Design the ring that hides the electronics under a toy quadcopter's slotted pod cover and centres its light cone. Radii are from the pod's axis, heights from the table, in mm.

1. Cover underside: 26.1 high out to radius 10.8, then 24.0 at 14.4, 23.55 at 17.3 and 23.0 at 18.05, where its skirt drops.
2. Cover slots: eight, 2.0 wide, on radius 16.1, the first at 22.5°, 15° between end centres. They must look dark and closed. The outer surface there is 24.4 to 24.8 high.
3. Cone flange: radius 10.4, underside at 24.9.
4. Four posts, diameter 2.2, on radius 9.0 at 45°, carry the cone.
5. Pod wall: top at 22.3, radius 17.5 to 18.3, with a 7.8 wide notch at 205° to be closed above the charging socket.
6. Arm covers begin at radius 18.35 on both axes; leave room for gate stubs.
7. The circuit board's top is at 20.2; its connectors reach 21.6.
8. Every tenth of a gram counts. 200,000 a year.

Black PP, injection moulded, makes the slots read dark without paint. The ring is a 0.75 mm shell that follows the cover's underside and stands on the pod's wall, above the connectors. Eight pads rise into the cover's slots and stop 0.15 mm under its surface. They taper by 12 degrees, so they find their way in.

A collar 0.8 mm high surrounds the cone's flange with 0.1 mm of play. Notches 2.45 mm wide fit round the four posts. They locate the ring and leave the post tops free to carry the cone.

A tongue drops into the notch above the charging socket and ends 0.3 mm over the board. It also fixes which way round the ring goes. Flats at 17.3 mm on the four sides leave about 1 mm to the arm covers for gate stubs. Four curved openings, 2.8 mm wide on radius 13.1 mm, save weight. They lie inside the ring of cover slots, so they do not show.

The part in build123d (millimetres):

```python
"""Pod liner."""

import functools
from build123d import *

DRAFT = 0.6  # degrees, where drafted() or bar() is given no other angle
PLAY = 0.1  # between mouldings that nest
CHAMFER = 0.3  # lead-in on posts, spigots and bores
DIAGONAL = 45  # the cone's posts stand on the diagonals, the arm covers on the axes
THIN = 0.75
ARM_TOP = 22.3
PORT_ANGLE = 205
PORT_W = 7.8
PILLAR_R = 9.0
PILLAR_D = 2.2
COVER_R, COVER_SKIRT = 19.1, 1.05
COVER_TOP = [(9.4, 27.2), (10.6, 27.0), (12.7, 26.3), (14.5, 25.2), (14.7, 24.8), (17.5, 24.4), (COVER_R, 23.8)]
PANE_R, PANE_W, PANE_ARC, PANE_COUNT, PAD_TAPER = 16.1, 2.0, 15, 8, 12
CONE_FLANGE_R = 10.4
CONE_Z = 24.9
LINER_BORE, COLLAR_H = 8.3, 0.8  # the liner's collar centres the cone
LINER_FLAT = 17.3  # a flat at each arm leaves room for the vestiges of the liner's gate and the arm cover's
LINER_SLOT_R, LINER_SLOT_W, LINER_SLOT_ARC = 13.1, 2.8, 68  # four slots lighten the liner
BOARD_T = 0.8
BOARD_Z = 19.4
BOARD_TOP = BOARD_Z + BOARD_T


def raised(points, by):
    return [(r, z + by) for r, z in points]


def both_sides(points):
    return [*points, *[(x, -y) for x, y in points[::-1]]]


def turned(points):
    """A profile of (radius, z) revolved about z."""
    with BuildPart() as solid:
        with BuildSketch(Plane.XZ):
            Polygon(*points, align=None)
        revolve(axis=Axis.Z)
    return solid.part


def drafted(outline, z0, z1, angle=DRAFT):
    """A prism with this outline (points or a sketch) at z0, which narrows by the draft toward z1."""
    with BuildPart() as solid:
        with BuildSketch():
            Polygon(*outline, align=None) if isinstance(outline, list) else add(outline)
        plan = solid.pending_faces[0]
        extrude(plan if plan.normal_at().Z > 0 else -plan, amount=abs(z1 - z0), taper=angle)
    return Pos(0, 0, z0) * (solid.part if (solid.part.center().Z > 0) == (z1 > z0) else solid.part.mirror(Plane.XY))


def bar(x0, x1, half, z0, z1, angle=DRAFT):
    return drafted(both_sides([(x0, half), (x1, half)]), z0, z1, angle)


def around(shape, count=4, start=0):
    return [Rot(0, 0, start + 360 * k / count) * shape for k in range(count)]


def panes(grow, z0, z1, taper=0):
    """The ring of curved slots in the pod cover."""
    with BuildPart() as slot:
        with BuildSketch(Plane.XY.offset(z0)):
            with BuildLine(mode=Mode.PRIVATE) as path:
                CenterArc((0, 0), PANE_R, -PANE_ARC / 2, PANE_ARC)
            SlotArc(path.edge(), PANE_W + 2 * grow)
        extrude(amount=z1 - z0, taper=taper)
    return around(slot.part, PANE_COUNT, 180 / PANE_COUNT)


def cover_body(down=0):
    """The pod cover as a solid, its top lowered by down."""
    top = raised(COVER_TOP, -down)
    with BuildPart() as body:
        with BuildSketch(Plane.XZ):
            with BuildLine():
                ThreePointArc(*top[1:4])
                Polyline(*top[3:], (COVER_R + 0.02, ARM_TOP), (0, ARM_TOP), (0, top[0][1]), *top[:2])
            make_face()
        revolve(axis=Axis.Z)
    return body.part


LINER_TOP = [(LINER_BORE, CONE_Z), (12.7, CONE_Z), (14.4, 23.75), (17.2, 23.2), (COVER_R - COVER_SKIRT - PLAY, 22.9)]
LINER_UNDER = [(LINER_BORE, CONE_Z - THIN), (12.45, CONE_Z - THIN), (14.1, 23.0), (17.0, 22.45), (17.1, ARM_TOP), (COVER_R - COVER_SKIRT - PLAY, ARM_TOP)]


@functools.cache
def make_pod_liner():
    """Black ring under the cover: it fills the slots and centres the cone, and touches nothing on the board."""
    with BuildPart() as pads:
        add(panes(-PLAY / 2, 23.1, 25, PAD_TAPER))
        add(cover_body(0.15), mode=Mode.INTERSECT)
    with BuildPart() as liner:
        add(turned([*LINER_TOP, *LINER_UNDER[::-1]]))
        add(pads.part)
        bore, top = CONE_FLANGE_R + PLAY, CONE_Z + COLLAR_H
        add(turned([(bore, CONE_Z), (bore + THIN + 0.05, CONE_Z), (bore + THIN + 0.03, top), (bore + CHAMFER, top), (bore + 0.01, top - CHAMFER)]))
        with BuildSketch(Plane.XY.offset(CONE_Z)):  # four notches pilot it on the frame's pillars
            with PolarLocations(PILLAR_R - 1, 4, DIAGONAL):
                SlotCenterToCenter(2, PILLAR_D + 2.5 * PLAY)
        extrude(amount=-THIN, mode=Mode.SUBTRACT)
        with BuildSketch(Plane.XY.offset(CONE_Z)):
            with BuildLine(mode=Mode.PRIVATE) as path:
                CenterArc((0, 0), LINER_SLOT_R, DIAGONAL - LINER_SLOT_ARC / 2, LINER_SLOT_ARC)
            with PolarLocations(0, 4):
                SlotArc(path.edge(), LINER_SLOT_W)
        extrude(amount=ARM_TOP - CONE_Z, mode=Mode.SUBTRACT)
        # A tongue closes the notch above the charging socket, and clocks the liner
        inner, outer, bottom = LINER_UNDER[-2][0], LINER_UNDER[-1][0], BOARD_TOP + 0.3
        tongue = turned([(inner + 0.03, ARM_TOP), (outer - 0.03, ARM_TOP), (outer - 0.07, bottom), (inner + 0.07, bottom)])
        add(Rot(0, 0, PORT_ANGLE) * (tongue & bar(15, 21, PORT_W / 2, ARM_TOP + 0.5, bottom - 0.5, PAD_TAPER)))
        add(around(block(LINER_FLAT, COVER_R, -COVER_R, COVER_R, bottom, CONE_Z)), mode=Mode.SUBTRACT)
    return liner.part


def block(x0, x1, y0, y1, z0, z1):
    return Solid.make_box(x1 - x0, y1 - y0, z1 - z0, Plane((x0, y0, z0)))


result = make_pod_liner()
```
